- Closes a box of electronics on a field robot's axle against mud, spray and dust. It is opened now and then with a screwdriver.
- Datum: the box's centre; z = 0 on top of a soft rubber seal 1 mm thick.
- Box: outside 98 x 84 mm with 5 mm corner radii, walls 3 mm. Its inner corners are filled by screw bosses, beyond x = ±40.5 and y = ±33.5.
- Screws: 2.9 mm tapping screws at x = ±44.5, y = ±37.5, with heads 2.4 mm high.
- Inside, cables rise to 3.75 mm below the box's rim. Two rubber grommets sit in the +x wall at y = -8 and y = -22.5; their flanges, 1.5 mm thick, rise to 1 mm below the rim at the wall and slope down away from it.
- Above, the axle rocks up under the battery pan: lid and screw heads together may stand 5 mm over the seal.
- Load: only the seal's pressure. Needed: two a year.

With screws only at the corners, 89 mm apart, a thin lid can bow and leave the seal loose at mid-span. Height is short above, and the grommets leave little below, so the stiffness comes from the material. A sintered PA12 lid with ribs 2 mm deep, about the most that clears the grommets, would be far too limp: to squeeze soft rubber by 0.1 mm takes about 0.1 MPa, or 0.6 N/mm on the two long walls together; over 89 mm, that would bow its section (89 mm⁴, PA12 at 1650 MPa) by 3.3 mm.

So the lid is a flat plate of stainless steel. It is 2 mm thick, which with the screw heads makes 4.4 mm. Nothing of it enters the box, so the grommets' flanges have at least 1 mm to spare, and the cables 3.75 mm.

The lid is laid flush with the box by hand. The screws have only 0.15 mm of play each way in their 3.2 mm holes, so their points draw the lid over the rest.

The outline follows the box, so the seal is covered over its whole width. I have the lid laser-cut from stainless steel 304 sheet, as two a year need no tool, and its edges broken by tumbling. It weighs 129 g.

On the rubber seal, 0.6 N/mm would bow this plate (56 mm⁴, steel at 200 000 MPa) by 0.04 mm, which is nearly half of the 0.1 mm squeeze. So I ask the seal's designer for soft closed-cell foam instead of the rubber, 1 mm thick and with the same outline. About 0.05 MPa squeezes it by a quarter, or 0.25 mm, and bows the plate by only 0.02 mm.

The part in build123d (millimetres):

```python
"""Axle lid."""

import functools
import math
from build123d import *

AXLE_BOX = (98, 84, 23)
AXLE_BOX_AT = (127, -20)
LID_T = 2  # stainless steel: PA12 would bow between the corner screws
LID_SCREW = (44.5, 37.5)
LID_R = 5
SIDES = (-1, 1)
piece = functools.cache


def tan(angle):
    return math.tan(math.radians(angle))


def corners(a, b, about=(0, 0)):
    return [(about[0] + i * a, about[1] + j * b) for i in SIDES for j in SIDES]


LID_SCREWS = corners(*LID_SCREW, AXLE_BOX_AT)


@piece
def make_axle_lid():
    """z = 0 lies on the gasket; x and y start at the axle, so the box's centre is at AXLE_BOX_AT. A flat plate, cut by laser."""
    length, width, _ = AXLE_BOX
    with BuildPart() as lid:
        with BuildSketch():
            with Locations(AXLE_BOX_AT):
                RectangleRounded(length, width, LID_R)
            with Locations(LID_SCREWS):
                Circle(3.2 / 2, mode=Mode.SUBTRACT)
        extrude(amount=LID_T)
    return lid.part


cables = []


def lead(d, stations, finish="black rubber", r=None):
    """A cable along straight runs between the stations, with each corner rounded as widely as the runs allow, up to r."""
    names, points = zip(*stations)
    runs = [b - a for a, b in zip(points, points[1:])]
    ways = [run.normalized() for run in runs]
    wants = [0, *(tan(a.get_angle(b) / 2) for a, b in zip(ways, ways[1:])), 0]
    fits = [run.length / max(a + b, 0.001) for run, a, b in zip(runs, wants, wants[1:])]
    through = [(names[0], points[0], ways[0])]
    for k in range(1, len(runs)):
        back = wants[k] * min(r or 5 * d, fits[k - 1], fits[k])
        for spot, way in ((points[k] - ways[k - 1] * back, ways[k - 1]), (points[k] + ways[k] * back, ways[k])):
            if (spot - through[-1][1]).length > 1 and (spot - points[-1]).length > 1:
                through.append((names[k], spot, way))
    through.append((names[-1], points[-1], ways[-1]))
    cables.append({"d": d, "finish": finish, "through": [[name, [round(v, 2) for v in spot], [round(v, 3) for v in way]] for name, spot, way in through]})


result = make_axle_lid()
```
